When a robot arm swings past its limit, a sliding steel paddle is driven toward the end wall of a pocket in the iron base, and this part between them must absorb the blow. It takes 2,530 J once and is then replaced; the paddle can travel 34 mm. Measured from the part's axis, which is also that of an M6 thread in the paddle's flat face, the pocket leaves 20 mm below, 21 mm to each side and 22 mm above, and the end wall stands 55.1 mm from the paddle. The pocket's upright corners have a radius of 6.5 mm. It works dry, indoors. Each robot has one for each direction, so 600 are needed a year.

Stopping 2,530 J in 34 mm asks for a mean force of 2,530 / 0.034 = 74 kN. A spring would throw the arm back, so I let steel fold.

The part is a cup turned from S235 bar, a mild steel that folds without cracking. It is 28 mm outside and 22 mm inside. The 3 mm wall has 236 mm² of section, so 75 kN is 318 MPa on it, between the steel's yield and its tensile strength. That is an estimate, and crush tests must confirm it.

At 55 mm long it fills the gap with 0.1 mm of play. After 34 mm of stroke 21 mm are left, which still covers the screw head inside. The chamfered rim starts the first fold at the open end. All round, 6 mm or more stays free for the folds, except at the end wall: there the pocket's rounded corners leave 1 mm on each side of the chamfered rim, and 6 mm only from about 3 mm off the wall. The first fold may touch them, so the crush tests need a pocket with the same corners.

The 3 mm floor has a 6.6 mm hole for one M6 screw, which is driven through the open end before the paddle goes into its pocket.

The part in CadQuery (millimetres):

```python
"""Swivel buffer. Here it stands on its floor, with the paddle's face at z = 0; in the robot its axis lies level."""

import cadquery as cq

LEAD = 0.5
CLEARANCE = {3: 3.4, 4: 4.5, 5: 5.5, 6: 6.6, 8: 9, 10: 11, 12: 13.5, 16: 17.5}
D, BORE, LENGTH = 28, 22, 55
BOLT_SIZE, BOLT_SEAT = 6, 3


def crush_cup():
    """The chamfered rim starts the first fold."""
    return (
        cq.Workplane("XY")
        .circle(D / 2)
        .extrude(LENGTH)
        .faces(">Z")
        .workplane()
        .hole(BORE, LENGTH - BOLT_SEAT)
        .faces("<Z or >Z")
        .edges()
        .chamfer(LEAD)
        .faces("<Z")
        .workplane()
        .hole(CLEARANCE[BOLT_SIZE])
    )


result = crush_cup()
```
